- Job: keep the rear of a drone's thin hatch in its arch, and hold it shut with two magnets.
- Datum: x from the middle, y aft, z up; mm. The bow stands at y 300.
- The hatch is a 0.4 skin. Its inside there is an arch with its crown at z 60, falling to z 51 at x ±44.5.
- Two magnets in the airframe, 6 in diameter and 3 thick, lie at x ±44.5 with their tops at z 39.8. The bow's magnets are the same size and face them across a gap of 0.4.
- Below z 40 the room belongs to the airframe. Between the magnets, leads run under the hatch.
- Each pair pulls with about 7 N. The hatch is lifted off by hand at every battery change.
- 200 a year; −10 to 35 °C. It should weigh next to nothing.

Each foot is pulled by only 7 N, but a bare 0.4 mm skin would bend under that at every battery change. A light arch under the skin is enough.

The bow is a flat band, 1.2 mm thick and 5.6 mm deep, whose outer edge follows the hatch's inside. It leaves the middle free for the leads. At its ends it runs down to z 40 as two feet.

Each foot widens to a boss, 8.6 mm across and 4.2 mm high, with a pocket that opens downward. The pocket is 6.3 mm wide and 3.2 mm deep, so the magnet sits 0.2 mm inside the face. Magnets don't strike each other, and the plastic sets the gap.

It is printed in PA12 powder, lying flat. The bosses stand out on both sides of the band, so it can't be cut from sheet, and it is too small a part to earn a mould.

The model, in build123d:

```python
"""Rear bow."""

import math
from bisect import bisect
from functools import cache
from itertools import accumulate
from build123d import *

SHEET = 0.4  # the pod's back, belly and hatch are longer than the printer's chamber, and are vacuum-formed in ASA
GLUE = 0.1  # bond line
PLAY = 0.3  # a printed bore is so much wider than its rod
SIDES = (1, -1)  # left, right
FAR = 1000  # beyond every piece
ROOT = 135
TIP = 778
ROOT_LEAD, LEAD_SWEEP, LEAD_CURVE = -7, 14, 88  # the leading edge falls back along a parabola
ROOT_TRAIL, TIP_TRAIL = 425, 355
THICKNESS, CAMBER, REFLEX = 0.1, 0.01, 0.68  # of the chord; the camber line crosses the chord at the hinge
TRAIL_THICK = 1.2
HINGE_ROOT = 290
NOSE, TAIL = -280, 437
POD_ROWS = [
    (NOSE, 0, 8, 8, 8, 2), (-260, 42, 52, -32, 8, 2), (-190, 72, 90, -68, 7, 2), (-80, 88, 105, -96, 0, 2), (60, 89, 105, -108, 0, 2),
    (200, 79, 87, -94, 0, 2.1), (290, 67, 63, -54, 0, 2.6), (350, 64, 48, -30, 0, 3), (400, 65, 38, -16, 0, 3), (421, 63, 31, -12, 0, 2.9), (TAIL, 54, 22, -9, 0, 2.8),
]
FAIRING_ROWS = [(0, 34, 36), (0.3, 26, 37), (0.55, 23, 38), (0.7, 26, 33), (0.78, 25, 20), (0.86, 19, 8), (0.93, 8, 8), (0.985, 0.5, 8), (1, 0.3, 8), (1.02, 0.3, 8)]
FAIRING_STEPS = (0, 0.025, 0.055, 0.09, 0.13, 0.18, 0.24, 0.31, 0.39, 0.48, 0.57, 0.65, 0.72, 0.78, 0.83, 0.875, 0.915, 0.947, 0.972, 0.99, 1.002, 1.01, 1.016)
RAMP, RAMP_FOOT, BELLY_RAMP, FAN_END = 70, 6, 0.4, 0.6  # the least fillet at the pod; the ramp keeps this share of its height under the tail; from this station the sections stand upright
FAIRING_TRAIL = 412
FAIRING_EDGE = 1.3
TOOL_FOOT = 2
SILL = 46
LIP = 4
HATCH_PLAN = ((81, -63, 70), (82, 125, 1000), (50, 336, 54))  # x, y and radius at the corners of its outline, seen from above
LAP = 6
FRAME_DEPTH = 5.6
FORMER_T = 1.2
FORMERS = (45, 142, 215, 300)  # under the plugs, the autopilot and the deck's rear; ahead of the ventral fins
HATCH_MAGNETS, MAGNET_D, MAGNET_H, MAGNET_SUNK, MAGNET_Z, SILL_BOSS = (*FORMERS[:2], FORMERS[3]), 6, 3, 0.2, SILL - 6, 8.6
HEIGHT = 108  # of the chord plane above the belly, in level flight


def foil(t, chord, thick, camber):
    """Aft and up from the leading edge, for t from -1 (trailing edge, below) through 0 to 1 (above)."""
    u = t * t
    half = 1.45 * thick * t * (1 - u) * (1 - 0.35 * u) + TRAIL_THICK / 2 * t * u
    return Vector(0, u * chord, half + 12 * camber * u * (1 - u) * (REFLEX - u))


def wing_station(x):
    """The leading point and the section's chord, thickness and camber."""
    s = (x - ROOT) / (TIP - ROOT)
    lead = ROOT_LEAD + LEAD_SWEEP * s + LEAD_CURVE * s * s
    chord = ROOT_TRAIL + (TIP_TRAIL - ROOT_TRAIL) * s - lead
    return Vector(x, lead, 0), (chord, THICKNESS * chord, CAMBER * chord)


def smooth(knots, rows, at):
    """The sizes at that place, on cubic curves through the rows."""
    k = min(max(bisect(knots, at), 1), len(knots) - 1) - 1
    t, h = (at - knots[k]) / (knots[k + 1] - knots[k]), knots[k + 1] - knots[k]

    def slope(column, i):
        spans = [(knots[j + 1] - knots[j], column[j + 1] - column[j]) for j in (i - 1, i) if 0 <= j < len(knots) - 1]
        return sum(rise / run**2 for run, rise in spans) / sum(1 / run for run, _ in spans)

    return [(c[k] * (1 + 2 * t) + slope(c, k) * t * h) * (1 - t) ** 2 + (c[k + 1] * (3 - 2 * t) + slope(c, k + 1) * (t - 1) * h) * t * t for c in zip(*rows)]


@cache
def pod_row(y):
    """The pod's sizes at y, which close round at the nose."""
    along = lambda v: math.sqrt(max(v - NOSE, 0))
    return smooth([along(r[0]) for r in POD_ROWS], [r[1:] for r in POD_ROWS], along(y))


def pod_side(y, z):
    half, back, belly, mid, full = pod_row(y)
    high, power = (back - mid, full) if z > mid else (mid - belly, 2)
    return half * (1 - (abs(z - mid) / high) ** power) ** (1 / power) if abs(z - mid) < high else 0


def pod_point(y, angle, inset=0):
    """On the section at y, at that angle from the belly, and inset under the skin."""

    def on_skin(y, angle):
        half, back, belly, mid, full = pod_row(y)
        across, up = math.sin(math.radians(angle)), -math.cos(math.radians(angle))
        high, power = (back - mid, full) if up > 0 else (mid - belly, 2)
        size = (abs(across) ** power + abs(up) ** power) ** (-1 / power)
        return Vector(half * across * size, y, mid + high * up * size)

    point = on_skin(y, angle)
    around, along = on_skin(y, angle + 0.1) - on_skin(y, angle - 0.1), (on_skin(y + 1e-3, angle) - point) * 1e3
    return point - along.cross(around).normalized() * inset


@cache
def pod_ring(y, inset):
    """The flat section at y of what lies inset under the skin."""
    points = []
    for angle in range(0, 360, 20):
        station = y
        for _ in range(6):
            point = pod_point(station, angle, inset)
            station = max(station + y - point.Y, NOSE + 0.02)
        points.append(Vector(point.X, y, point.Z))
    return Wire([Edge.make_spline(points, periodic=True, parameters=list(range(19)))])


def root_point(t):
    """The wing's root section; behind the hinge it thins to the fairing's trailing edge, and runs on flat."""
    lead, shape = wing_station(ROOT)
    x, y, z = lead + foil(t, *shape)
    share = min(max((y - HINGE_ROOT) / (FAIRING_TRAIL - HINGE_ROOT), 0), 1) ** 3
    return Vector(x, y, z + (math.copysign(FAIRING_EDGE / 2, t) - z) * share * (2 - share))


def fairing_curve(t, up):
    """From the root's section (0) up the ramp and over the pod's side to the middle (1) of its back (up = 1) or belly (-1). These curves fan out round the leading edge."""
    rise, blend = smooth([r[0] for r in FAIRING_ROWS], [r[1:] for r in FAIRING_ROWS], t)
    rise = max(rise, FAIRING_ROWS[-1][1]) * (1 if up > 0 else 1 - (1 - BELLY_RAMP) * t * t)
    _, y, z = root_point(up * t)
    fan = math.pi / 2 * (1 - max(1 - t / FAN_END, 0) ** 2)
    at = lambda r: (y - r * math.cos(fan), z + up * r * math.sin(fan))
    reach, step = 0, 256
    while step > 1e-12:
        reach, step = reach + step * (pod_side(*at(reach + step)) > 0), step / 2

    def point(s):
        r = reach * math.sin(s * math.pi / 2) ** 2
        ramp = ROOT - RAMP * math.sqrt(r / rise) - RAMP * (r / reach) ** 4
        side = pod_side(*at(r)) + RAMP_FOOT * max(1 - math.sqrt(r / RAMP_FOOT), 0) ** 2
        return (max(ramp, side) + max(blend - abs(ramp - side), 0) ** 3 / (6 * blend**2)) * (s < 1), *at(r)

    return point


@cache
def fairing_line(t, up, count=20, fine=240):
    """Points of that curve, closer where it bends, each with the skin's outward normal."""
    curve, beside = fairing_curve(t, up), fairing_curve(t + 1e-4, up)
    shares = [math.sin(k / fine * math.pi / 2) ** 2 for k in range(fine + 1)]
    flat = [complex(p[0], math.dist(p[1:], curve(0)[1:])) for p in map(curve, shares)]
    chords = [b - a for a, b in zip(flat, flat[1:])]
    gaps = [1 / (abs((b / a).imag) / abs(b / a) / abs(a + b) * 5 + 0.04) for a, b in zip(chords, [*chords[1:], chords[-1]])]
    for order in (range(fine), range(fine - 1, -1, -1)):
        for i, j in zip(order, order[1:]):
            gaps[j] = max(min(gaps[j], gaps[i] + 0.35 * abs(chords[j])), 1.5)
    run = [0, *accumulate(abs(chord) / gap for chord, gap in zip(chords, gaps))]
    line = []
    for k in range(count + 1):
        i = min(bisect(run, run[-1] * k / count), fine) - 1
        s = round(shares[i] + (shares[i + 1] - shares[i]) * (run[-1] * k / count - run[i]) / (run[i + 1] - run[i]), 9)
        inward = Vector(curve(s + 1e-5)) - Vector(curve(s)) if 0 < k < count else Vector(-1, 0, 0)
        out = (Vector(beside(s)) - Vector(curve(s))).normalized().cross(inward.normalized()) * up
        line.append((Vector(curve(s)), Vector(out.X, out.Y, out.Z * (t > 0)).normalized()))
    return line


def fairing_edge(t, up, inset):
    points = [point - out * inset for point, out in fairing_line(t, up)]
    if t == FAIRING_STEPS[-1]:
        points = [Vector(p.X, points[0].Y, p.Z) for p in points]
    ends = [Vector(-1.15 * abs(a.X - b.X), 0, 0) for a, b in (points[:2], points[-2:])]
    return Edge.make_spline(points, ends, parameters=list(range(len(points))), scale=False)


@cache
def afterbody(up, inset=0):
    """The left half of the pod and its root fairing as one skin, above (1) or below (-1) the chord plane."""
    skin = Shell.make_loft([Wire([fairing_edge(t, up, inset)]) for t in FAIRING_STEPS]).face()
    middle, *_, root = skin.edges().sort_by(Axis.X)
    front, *_, rear = skin.edges().sort_by(Axis.Y)
    sunk = lambda p: Vector(p.X, p.Y, -up * TOOL_FOOT)
    feet = [Pos(Z=-up * TOOL_FOOT) * front, *(Edge.make_line(sunk(edge @ 0), sunk(edge @ 1)) for edge in (root, rear, middle))]
    sides = [Face(Wire([edge, Edge.make_line(edge @ 1, foot @ 1), foot, Edge.make_line(foot @ 0, edge @ 0)])) for edge, foot in zip((root, rear, middle), feet[1:])]
    return Solid(Shell([skin, Face.extrude(front, (0, 0, -up * TOOL_FOOT)), *sides, Face(Wire(feet))])).fix()


@cache
def hatch_plan(grow=0):
    corners = [*HATCH_PLAN, *((-x, y, r) for x, y, r in HATCH_PLAN[::-1])]
    with BuildSketch() as plan:
        Polygon(*((x, y) for x, y, _ in corners), align=None)
        for x, y, radius in corners:
            fillet(plan.vertices().sort_by_distance((x, y, 0))[0], radius)
        if grow:
            offset(amount=grow)
    return plan.face()


def hatch_zone(grow=0):
    return Solid.extrude(Pos(Z=SILL / 2) * hatch_plan(grow), (0, 0, HEIGHT))


def block(x=(-FAR, FAR), y=(-FAR, FAR), z=(-FAR, FAR)):
    return Solid.make_box(x[1] - x[0], y[1] - y[0], z[1] - z[0], Plane((x[0], y[0], z[0])))


def rod(d, start, end):
    along = Vector(end) - Vector(start)
    return Solid.make_cylinder(d / 2, along.length, Plane(origin=start, z_dir=along))


def magnet_spots(stations=HATCH_MAGNETS):
    inside = hatch_zone(-LIP - SILL_BOSS / 2 - 1)
    return [inside.find_intersection_points(Axis((side * ROOT, y, MAGNET_Z), (-side, 0, 0)))[0][0] for y in stations for side in SIDES]


def ring_opening(y, depth=FRAME_DEPTH):
    return Solid.extrude(Pos(Y=-LAP) * Face(pod_ring(y, depth)), (0, 2 * LAP, 0))


def lining(ups, half, y, inset=SHEET + GLUE):
    """The room inside the back (1) and belly (-1), so far to each side and between these stations."""
    with BuildPart() as room:
        add([afterbody(up, inset) & block((-1, half), y, sorted((0, up * FAR))) for up in ups])
        mirror(about=Plane.YZ)
    return room.part


def magnet_bosses(y, way):
    """A pair of bosses and their pockets, above (1) or below (-1) where the magnets meet."""
    depth = MAGNET_H + MAGNET_SUNK
    return [[rod(d, p, p + Vector(0, 0, way * deep)) for p in magnet_spots([y])] for d, deep in ((SILL_BOSS, depth + 1), (MAGNET_D + PLAY, depth))]


def hatch_bow(y):
    """Keeps the hatch's arch, with a magnet in each foot."""
    x, (bosses, pockets) = magnet_spots([y])[0].X, magnet_bosses(y, 1)
    with BuildPart() as bow:
        add(lining([1], x + MAGNET_D / 2 + 0.6, (y - FORMER_T / 2, y + FORMER_T / 2), inset=0))
        add([ring_opening(y) & block((2 - x, x - 2)), block(z=(-FAR, MAGNET_Z))], mode=Mode.SUBTRACT)
        add(bosses)
        add(pockets, mode=Mode.SUBTRACT)
    return bow.part


@cache
def make_rear_bow():
    return hatch_bow(HATCH_MAGNETS[2])


result = make_rear_bow()
```
